The face half of a toy robot's head, seen by every buyer, holds a coloured visor and must stay on when a child pulls the head up with 70 N or presses the visor with 50 N. Heights are from the top of the chest's collar and depths from the plane where the back half meets it, in mm: the collar is 1.6 thick with a 20.2 square opening, split on that same plane; the back half has 5.4 sockets, 1.2 deep, at heights 4.6 and 48.5 on the middle line, with 2.6 screws coming through them; the visor is about 36 wide, from height 11 to 41, with its back 2.3 under the helmet's surface and two 4.6 bosses, for 2.2 screws, ending 12 ahead of the plane at 14.6 to either side, height 26. A lamp at height 27 shines forward through the visor, wires rise through the neck, and the head doesn't turn. Yearly need: 100,000.

The shape is sculpted and visible, so it is a white ABS moulding with a 1.3 mm skin, opening forward. The gate can sit on the neck flange, where the chest hides it.

The neck is a square stem 20 mm wide, so the collar keeps the head from turning. Below the collar it widens by 3 mm on each side into a flange about 2 mm thick, which takes the upward pull. The stem is hollow for the wires. Its margin at 70 N is thin and needs a pull test.

The visor sits in a window, over a ledge 1.8 mm wide all round. Its back clears the ledge by 0.1 mm while its bosses stand on the floors of their cups, so a thumb's push goes first into the cups and, once the visor gives that much, into the ledge as well, not into the two screws. Only a push well above or below the bosses pulls at the screws, as it tips the visor, until the ledge stops it. Two cups take the visor's bosses, with screws from inside, and the middle stays open for the lamp.

Two bosses enter the back half's sockets and line up the seam. A rib ties the lower one to the neck. The rim of the face, the chin and the crest are raised slightly and moulded in.

The part in CadQuery (millimetres):

```python
"""Helmet front."""

import math
import cadquery as cq

SKIN = 1.3
WALL = 1.6
RIB = 1.2
DRAFT, PIN_DRAFT = 0.7, 0.55
LEAD_IN = 0.3
SNUG = 0.1  # round what lies still in a seat
PILOT, BOSS = 2.05, 5.2
PILOT_DEPTH = 19  # at most, so that its core pin stays stiff
SMALL_CLEAR, SMALL_BOSS = 2.4, 4.6
BOSS_SPIGOT = 1.2  # a boss enters its mate so far, and locates the halves
HELMET = [(3, -13, 13, -13, 15, 2.3), (5, -17, 17, -17, 19, 2.3), (10, -21.5, 21.5, -21, 22, 2.3), (17, -23.5, 23.5, -24, 23.5, 2.4),
          (27, -24.5, 24.5, -26, 24, 2.5), (37, -24, 24, -25.5, 23, 2.4), (45, -21.5, 21.5, -23, 20.5, 2.3), (51, -17.5, 17.5, -18.5, 16.5, 2.2),
          (55, -12, 12, -12.5, 11.5, 2.1), (57.3, -6, 6, -6, 6, 2), (58, -2.5, 2.5, -2.5, 2.5, 2)]
EAR = [(17, 0), (17, 16.7), (24.6, 15, 1), (25.4, 8.2), (27.6, 7.2, 0.8), (28, 0)]
EAR_ROOM = [(15, 0), (15, 14.6), (23.1, 13.5), (23.9, 6.9), (25.3, 5.9), (25.5, 0)]
VISOR_WINDOW = [(0, 36.6), (6.8, 37, 1.5), (11.2, 41.3, 1.5), (17.4, 40, 3), (18.4, 28, 20), (15.5, 15.5, 12), (8, 10.5, 1.5), (0, 10.5)]
FACE_RIM = [(0, 39.3), (7, 39.6, 2), (11, 44, 2), (19.3, 44, 3), (21, 28, 20), (18.3, 12.5, 12), (9.3, 5.4, 1), (0, 5.4)]
CREST = [(0, 42), (6.8, 42.8, 4), (12, 51.5, 2), (11.5, 62), (0, 62)]
CREST_NOTCH = [(0, 47), (3.7, 47, 0.6), (3, 55, 0.6), (0, 55)]
CHIN = [(0, 12), (7.9, 12), (8.6, 4.2, 0.6), (0, 4.2)]
CHIN_SEAM = [(7.5, 13), (8.3, 13), (9.1, 3.6), (8.3, 3.6)]
EAR_Z, NECK_D = 28, 34
HELMET_SCREWS = [(0, 48.5), (0, 4.6)]
NECK_STEM, NECK_FLANGE = 10, 13  # half widths
NECK_WALL = 2.2
VISOR_SCREWS = [(14.6, 26), (-14.6, 26)]
VISOR_SEAT = 12
VISOR_LEDGE = 1.8
VISOR_BACK = 2.3

FRONT = cq.Plane.XZ()


def tan(degrees):
    return math.tan(math.radians(degrees))


def mirrored(outline):
    return [(-p[0], *p[1:]) for p in outline[::-1]]


def whole(half):
    """An outline from its half. It is arched over the middle line unless it crosses that square."""
    first, last = ([(*p, 200)] if p[1] != q[1] else [] for p, q in ((half[0], half[1]), (half[-1], half[-2])))
    return first + half[1:-1] + last + mirrored(half[1:-1])


def box(u0, u1, v0, v1):
    return [(u0, v0), (u1, v0), (u1, v1), (u0, v1)]


def around(at, width, height):
    return box(at[0] - width / 2, at[0] + width / 2, at[1] - height / 2, at[1] + height / 2)


def contour(outline, grow=0.0):
    """The closed wire through an outline's corners, rounded where they give a radius, and moved outward by grow."""
    points = [cq.Vector(p[0], p[1]) for p in outline]
    way = math.copysign(1, sum(a.cross(b).z for a, b in zip(points, points[1:] + points[:1])))
    corners = []
    for k, p in enumerate(points):
        before, after = p - points[k - 1], points[(k + 1) % len(points)] - p
        a, b = before.normalized(), after.normalized()
        turn = math.atan2(a.cross(b).z, a.dot(b))
        corner = p + (a + b).cross(cq.Vector(0, 0, way)) * (grow / (1 + a.dot(b)))
        radius, lead = outline[k][2] if len(outline[k]) > 2 else 0, abs(math.tan(turn / 2))
        if radius:
            radius = max(min(radius, 0.45 * min(before.Length, after.Length) / lead) + grow * way * math.copysign(1, turn), 0.1)
            middle = corner + (b - a).normalized() * (radius * (1 / math.cos(turn / 2) - 1))
            corners.append((corner - a * (radius * lead), middle, corner + b * (radius * lead)))
        else:
            corners.append((corner,))
    edges = []
    for corner, following in zip(corners, corners[1:] + corners[:1]):
        if len(corner) > 1:
            edges.append(cq.Edge.makeThreePointArc(*corner))
        edges.append(cq.Edge.makeLine(corner[-1], following[0]))
    return cq.Wire.assembleEdges(edges)


def pad(outline, start, end, draft=DRAFT, true=None, grow=0.0):
    """An outline extruded between two heights over the front plane. It narrows toward end by its draft, and has its true size at start, or at the height true."""
    true, way = start if true is None else true, math.copysign(1, end - start)
    first, last = (contour(outline, grow - tan(draft) * (h - true) * way).moved(FRONT.location * cq.Location((0, 0, h))) for h in (start, end))
    return cq.Workplane(obj=cq.Solid.makeLoft([first, last], True))


def turned(profile, plane):
    """A profile (along, radius) revolved about a plane's normal."""
    sketch = cq.Plane(plane.origin, plane.zDir, plane.yDir)
    face = cq.Face.makeFromWires(contour(profile).moved(sketch.location))
    return cq.Workplane(obj=cq.Solid.revolve(face, 360.0, plane.origin, plane.origin + plane.zDir))


def post(at, diameter, tip, root, bore=0.0):
    """A round boss that widens from its tip to its root. A bore in it has a lead-in, and its true size 3 further in."""
    length, outer = abs(root - tip), diameter / 2
    inside = [(length, 0), (0, 0)]
    if bore:
        depth = min(length - 0.2, PILOT_DEPTH)
        inside = [(length, 0), (depth, 0), *((z, bore / 2 + (3 - z) * tan(PIN_DRAFT)) for z in (depth, LEAD_IN)), (0, bore / 2 + LEAD_IN)]
    standing = cq.Plane(FRONT.toWorldCoords((*at, tip)), FRONT.xDir * 0.6 + FRONT.yDir * 0.8, FRONT.zDir * math.copysign(1, root - tip))
    return turned([(0, outer), (length, outer + length * tan(DRAFT)), *inside], standing)


def running(steps):
    """The distances at which the steps start, and the whole length."""
    run = [0]
    for step in steps:
        run.append(run[-1] + step)
    return run


def step_at(run, s):
    """The step in which a distance lies."""
    return sum(r <= s for r in run[:-1]) - 1


def blend(rows, count):
    """Rows at even steps, on smooth curves that pass through the given ones and never overshoot them."""
    steps = [math.hypot(b[0] - a[0], max(abs(v - u) for u, v in zip(a[1:5], b[1:5]))) for a, b in zip(rows, rows[1:])]
    rates = [[(v - u) / h for u, v in zip(a, b)] for a, b, h in zip(rows, rows[1:], steps)]
    slopes = [rates[0], *([2 * p * q / (p + q) if p * q > 0 else 0 for p, q in zip(a, b)] for a, b in zip(rates, rates[1:])), rates[-1]]
    run, out = running(steps), []
    for i in range(count):
        s = i * run[-1] / (count - 1)
        k = step_at(run, s)
        t, h = (s - run[k]) / steps[k], steps[k]
        out.append([(1 + 2 * t) * (1 - t) ** 2 * a + t * (1 - t) ** 2 * h * p + t * t * (3 - 2 * t) * b + t * t * (t - 1) * h * q
                    for a, b, p, q in zip(rows[k], rows[k + 1], slopes[k], slopes[k + 1])])
    return out


def sunk(rows, depth):
    """The rows of the surface that lies depth under the given one; a negative depth lies over it."""
    fine, out = blend(rows, 601), []
    first, last = rows[0][0] + 0.97 * depth, rows[-1][0] - 0.97 * depth
    for row in fine[::25]:
        at = first + (row[0] - rows[0][0]) * (last - first) / (rows[-1][0] - rows[0][0])
        near = [(r, math.sqrt(depth ** 2 - (r[0] - at) ** 2)) for r in fine if abs(r[0] - at) < abs(depth)]
        sizes = [max(r[i] + reach for r, reach in near) if (i % 2 == 1) == (depth > 0) else min(r[i] - reach for r, reach in near) for i in range(1, 5)]
        out.append((at, *sizes, row[5]))
    return out


def section(row, past):
    """The front half of a row's outline. It leans in from the parting for draft, and runs on behind the parting by past."""
    at, low, high, power = row[0], row[1], row[2], row[5]
    rise = row[4] + past
    lean = min(3 * tan(DRAFT) * rise / (high - low), 0.3)

    def width(h):
        return (1 - lean * h) * max(1 - h ** power, 0) ** (1 / power)

    fine = []
    for k in range(201):
        h = math.sin(k * math.pi / 200) ** (2 / power) if 0 < k < 200 else 0
        u = math.copysign(width(h), 100 - k) / width(past / rise) / 2
        fine.append(cq.Vector((low + high) / 2 + u * (high - low), at, rise * h - past))
    run = running([(b - a).Length for a, b in zip(fine, fine[1:])])
    points = [fine[0]]
    for k in range(1, 14):
        s = run[-1] * k / 14
        i = step_at(run, s)
        points.append(fine[i] + (fine[i + 1] - fine[i]) * ((s - run[i]) / (run[i + 1] - run[i])))
    points.append(fine[-1])
    ways = [(b - a).normalized() * (run[-1] / 14) for a, b in (fine[:2], fine[-2:])]
    curve = cq.Edge.makeSpline(points, tangents=ways, parameters=list(range(15)), scale=False)
    return cq.Wire.assembleEdges([curve, cq.Edge.makeLine(points[-1], points[0])]).moved(FRONT.location)


def body(rows, depth=0.0):
    """The front half of a sculpted body, or of the body that lies depth under its surface."""
    return cq.Workplane(obj=cq.Solid.makeLoft([section(row, 2.0 + depth / 10) for row in blend(sunk(rows, depth) if depth else rows, 15)]))


def under_neck(z):
    return pad(box(-30, 30, -9, z), 30, -30, true=0)


ears = [cq.Plane((0, 0, EAR_Z), (0, 1, 0), (hand, 0, 0)) for hand in (1, -1)]
neck = cq.Plane((0, 0, 0), (0, 1, 0), (0, 0, 1))
under = -WALL - SNUG
stem = [(0, 2), (NECK_STEM, 2), (NECK_STEM, under - 0.15), (NECK_FLANGE, under - 0.15), (NECK_FLANGE, under - NECK_WALL), (0, under - NECK_WALL)]

skin = (
    body(HELMET)
    .union(pad(whole(CREST), -3, 30).intersect(body(HELMET, -1.4)))
    .union(pad(whole(FACE_RIM), 3, 30, true=18).intersect(body(HELMET, -0.6)))
    .union(pad(whole(CHIN), 3, 30, true=20).intersect(body(HELMET, -1.2)))
    .cut(pad(whole(CREST_NOTCH), 30, 5, true=16).cut(body(HELMET, -0.2)))
)
for outline in (CHIN_SEAM, mirrored(CHIN_SEAM)):
    skin = skin.cut(pad(outline, 30, 6, true=18).cut(body(HELMET, 0.25)))
for ear in ears:
    skin = skin.union(turned(EAR, ear))
for hand in (1, -1):  # two nicks in each ear
    for z in (EAR_Z - 2, EAR_Z + 3):
        skin = skin.cut(pad(around((hand * 28, z), 3, 1.6), 9, 3))
collar = turned([(-0.3, 0), (-0.3, NECK_D / 2 + 0.2), (4.5, NECK_D / 2 - 1.4), (8, NECK_D / 2 - 1.4), (8, 0)], neck)
skin = (
    skin.union(collar.cut(under_neck(0)))
    .union(pad(whole(stem), -2.5, NECK_STEM, true=0))
    .cut(pad(whole(VISOR_WINDOW), 30, 8, true=20).cut(body(HELMET, VISOR_BACK + SNUG)))
)
for at in VISOR_SCREWS:
    skin = skin.cut(post(at, SMALL_BOSS + 0.3, VISOR_SEAT, 30))
skin = skin.cut(
    cq.Workplane("XZ").workplane(offset=VISOR_SEAT - WALL - 1)
    .pushPoints(VISOR_SCREWS).circle(SMALL_CLEAR / 2).extrude(WALL + 1 + 0.2)
)

room = body(HELMET, SKIN)
for ear in ears:
    room = room.union(turned(EAR_ROOM, ear))
throat = turned([(1, 0), (1, NECK_D / 2 - 2.2), (9, NECK_D / 2 - 3.2), (9, 0)], neck)
room = (
    room.union(throat.cut(under_neck(WALL)))
    .union(pad(box(NECK_WALL - NECK_STEM, NECK_STEM - NECK_WALL, -6, 6), -3, NECK_STEM - WALL, true=0))
    .union(cq.Workplane("XY").box(400, 150, 400).translate((0, 75, 0)))  # all that lies behind the parting
)
for at in HELMET_SCREWS:
    room = room.cut(post(at, BOSS, -BOSS_SPIGOT, 45, PILOT))
room = room.cut(pad(box(-2, 2, 1.2, 3.2), 25, 0, true=0))  # it ties the lower boss to the neck
# a ledge all round backs the visor, and its bosses stand in two cups
ledge = pad(whole(VISOR_WINDOW), VISOR_SEAT - 1, 31, -DRAFT, true=16, grow=RIB)
room = (
    room.cut(ledge.cut(body(HELMET, VISOR_BACK + SNUG + SKIN)))
    .union(pad(whole(VISOR_WINDOW), 6, 28, true=18, grow=-VISOR_LEDGE))
)
for at in VISOR_SCREWS:
    room = room.cut(post(at, SMALL_BOSS + 2.6, VISOR_SEAT - WALL, 32))

result = skin.cut(room)
```
